On a lifting robot the table frame sits on the lift screw's nut block. The payload goes straight down through the block's shoulders. This part ties the frame to the block, so that the table can also be pulled down.

- Datum: midway between two M8 threads in the block's upright rear face. They are 48 apart, and the face is 76 wide.
- The frame's cross beam has its underside 29 above the datum. It reaches 21 behind the block's face.
- If the table jams while lowering, the drive pulls down with up to 11 kN. The pull acts on the lift screw's axis, 62 in front of the block's rear face.
- The face on the block must be true to the frame's guide-post sockets, which are bored after the frame is welded.
- Screws are driven from the rear, before the battery goes in. The battery then leaves 31 of room behind the face.
- One per robot, 200 a year.

The joint must be accurate after welding, so the lug is welded under the cross beam first. Its face is cut afterwards, in the clamping that bores the post sockets.

It is laser-cut S235, 8 mm thick once that face is cut, 76 mm wide like the block and 42 mm high. That reaches from the beam to 13 mm below the screws. Two 9 mm holes take the M8 screws and also hold the lug in the welding jig.

The face is cut with the side of an end mill, which must not touch the beam. The top 16 mm is therefore set back by 1 mm, and the tool can stop short of the root. The lower edge of the face has a 1 mm chamfer.

The block's upper edge lies 1 mm in front of the set-back root, so there is no room for a fillet weld on that side. The weld must go right through from the rear and end flush in front. The upper rear edge is therefore bevelled by 6 mm at 45° before welding, which leaves a land of 1 mm for the weld to melt through.

The set-back root is the weakest section, 76 × 7 mm. The 11 kN pull gives 21 MPa of tension. But it acts on the lift screw's axis, 66.5 mm off the root's middle, and nothing else ties the block down. If the lug alone takes that lever, it bears 730 N m, or about 1180 MPa of bending in 235 MPa steel. Where the lug gives way, the lift screw is bent instead.

So the lug alone does not hold the pull, and the block must also be tied to the table evenly about the screw. The block's neck stands between the cross beams and ends 6 mm under the table's plate. The nut block's designer is asked to raise it by 6 mm, to the plate, and to tap it for four M8 × 25 cap screws from above, 33 mm fore and aft of the axis and 27 mm to each side. The top plate's designer is asked for their holes: the heads are sunk 9 mm into the 16 mm plate, and the 9 mm holes leave the block where the lug's face sets it. Each screw then bears 11 / 4 = 2.75 kN, where an M8 of class 8.8 can bear 21 kN, and the block stays level. Even if the lug took the whole 11 kN at the block's face, 4.5 mm off the root's middle, it would see 80 MPa of bending and about 100 MPa in all. The lug keeps its shape for this, but it must not go into a robot without the raised neck and its four screws.

The part in CadQuery (millimetres):

```python
"""Frame lug. Welded under the rear cross channel; its face z = 0 seats on the nut block, and y runs up from its screws."""

import cadquery as cq

SIDES = (-1, 1)  # left, right
CLEAR = {3: 3.4, 4: 4.5, 5: 5.5, 6: 6.6, 8: 9, 10: 11, 12: 13.5}  # ISO 273 clearance holes
LEAD_IN = 0.5
PLATE_T = 16
PLATE_TOP = 430
PLATE_Z = PLATE_TOP - PLATE_T
NUT_Z = 300
CHANNEL_H = 50
FRAME_Z = PLATE_Z - CHANNEL_H
BLOCK_W = 76
BLOCK_H = FRAME_Z - NUT_Z
BLOCK_SCREW_Y = 24
BLOCK_SCREW_Z = 35
FRAME_LUG_T, FRAME_LUG_H = 8, 42
LUG_RELIEF_H, LUG_RELIEF = 16, 1  # its root is set back, so that the cutter of its face stays clear of the channel
LUG_BEVEL = 6  # at 45 degrees, for a weld right through the root from the rear; a land of 1 is left

top = BLOCK_H - BLOCK_SCREW_Z
relief = (
    cq.Workplane("XY", origin=(0, top - LUG_RELIEF_H, 0))
    .box(BLOCK_W, LUG_RELIEF_H, LUG_RELIEF, centered=(True, False, False))
)
lug = (
    cq.Workplane("XY", origin=(0, top - FRAME_LUG_H, 0))
    .box(BLOCK_W, FRAME_LUG_H, FRAME_LUG_T, centered=(True, False, False))
    .edges("<Y and <Z")
    .chamfer(2 * LEAD_IN)
    .edges(">Y and >Z")
    .chamfer(LUG_BEVEL)
    .cut(relief)
    .faces(">Z")
    .workplane(origin=(0, 0, 0))
    .pushPoints([(s * BLOCK_SCREW_Y, 0) for s in SIDES])
    .hole(CLEAR[8])
)

result = lug
```
